In a robot's wrist, a belt has to turn one of two mitre gears. You have the shaft between pulley and gear. Peak torque is 0.48 N m, speed about 4,200 rpm, and belt pull up to 70 N.

Measure from the point where the two gears' axes cross. The gear has an 8 mm bore, its back at 20 mm and an M3 set screw at 16. Stay at least 5 mm away from the crossing point. Then come a 688 bearing (8 × 16 × 5) at 20 to 25, a lip seal 8 × 14 × 4 at 26 to 30, and a second 688 at 38 to 43. The pulley, bore 8, sits at 48 to 54.5 with an M3 set screw at mid-width.

The gear side is full of grease and the belt side must stay dry. Inner bearing and seal are already in their housing when the shaft comes in from the pulley's side, with the outer bearing on it. The gear goes on next, from inside, and the pulley last.

Everything but the outer bearing has to slide along the shaft, so most of it is 7.976 mm in diameter. Only the seat at 38 to 43 mm is 8.006 mm, where the outer bearing is pressed on.

That bearing comes on from the gear's end and stops against a 10 mm collar. The collar fills the 5 mm between bearing and pulley, so its other face sets the pulley at 48 mm.

The shaft runs from 9 to 54.5 mm. Each end has a flat 0.5 mm deep for a set screw: one from 9 to 17.5 mm under the gear, one from 48.5 mm to the end under the pulley. Screw marks stay below the round, so gear and pulley can still be drawn off.

The gear's end goes in through the seal. If its flat ended in a square step, 0.5 mm high, that would cut the lip and let grease through to the belt. So the flat rises to the round between 17.5 and 19 mm, at about 18°, and I round and polish all edges of this end by hand. The M3 screw at 16 mm reaches no further than 17.5, so it lands on the level part.

I turn it from 42CrMo4, then harden and grind it where the seal runs. The load alone wouldn't need that: the belt's pull gives 70 × 10.75 / 50 = 15 MPa.

The part in CadQuery (millimetres):

```python
"""Cross shaft."""

import cadquery as cq

LEAD_IN = 0.5
JOURNAL_FIT = 0.003
SLIDE_FIT = 0.012  # a side: of each bearing one ring is pressed, and the other slides to its place and is bonded there

MOTOR_SHOULDER = 6
FLAT = 0.5  # depth of the flat on an 8 shaft
RAMP = 1.5  # length over which the gear's flat rises to the round
PULLEY_W = 6.5
PULLEY_HUB = 3
MOTOR_SEAT = 39
PULLEY_SEAT = MOTOR_SEAT + MOTOR_SHOULDER + PULLEY_HUB
BIG_BEARING, BIG_BEARING_AT, SMALL_BEARING = (25, 37, 7), 36, (8, 16, 5)  # 6805 and 688
BEVEL_MOUNT = 20
SHAFT_D, SHAFT_FROM, SHAFT_SHOULDER, SHAFT_END = 8, 9, 10, PULLEY_SEAT + PULLEY_W
BIG_BEARING_END = BIG_BEARING_AT + BIG_BEARING[2]
CROSS_JOURNAL = BIG_BEARING_END - SMALL_BEARING[2]
JOURNAL_R, SLIDE_R = SHAFT_D / 2 + JOURNAL_FIT, SHAFT_D / 2 - SLIDE_FIT
CROSS_SHAFT_PROFILE = [
    (0, SHAFT_FROM),
    (SLIDE_R - LEAD_IN, SHAFT_FROM),
    (SLIDE_R, SHAFT_FROM + LEAD_IN),
    (SLIDE_R, CROSS_JOURNAL - 1),
    (JOURNAL_R, CROSS_JOURNAL),
    (JOURNAL_R, BIG_BEARING_END),
    (SHAFT_SHOULDER / 2, BIG_BEARING_END),
    (SHAFT_SHOULDER / 2, PULLEY_SEAT),
    (SLIDE_R, PULLEY_SEAT),
    (SLIDE_R, SHAFT_END - LEAD_IN),
    (SLIDE_R - LEAD_IN, SHAFT_END),
    (0, SHAFT_END),
]
CROSS_SHAFT_FLATS = (SHAFT_FROM, BEVEL_MOUNT - 1), (PULLEY_SEAT + 0.5, SHAFT_END)


def flat(diameter, z0, z1):
    return (
        cq.Workplane("XY", origin=(diameter / 2 - FLAT, 0, z0))
        .box(diameter, 2 * diameter, z1 - z0, centered=(False, True, False))
    )


def ramped_flat(diameter, z0, z1):
    """A flat that rises to the round before z1, so that it passes a seal's lip. The edges of this end are rounded and polished by hand, which isn't drawn."""
    r = diameter / 2
    return (
        cq.Workplane("XZ")
        .polyline([(r - FLAT, z0), (r + FLAT, z0), (r + FLAT, z1 + RAMP), (r - FLAT, z1 - RAMP)])
        .close()
        .extrude(diameter, both=True)
    )


result = (
    cq.Workplane("XZ")
    .polyline(CROSS_SHAFT_PROFILE)
    .close()
    .revolve(360, (0, 0), (0, 1))
    .cut(ramped_flat(SHAFT_D, *CROSS_SHAFT_FLATS[0]))
    .cut(flat(SHAFT_D, *CROSS_SHAFT_FLATS[1]))
)
```
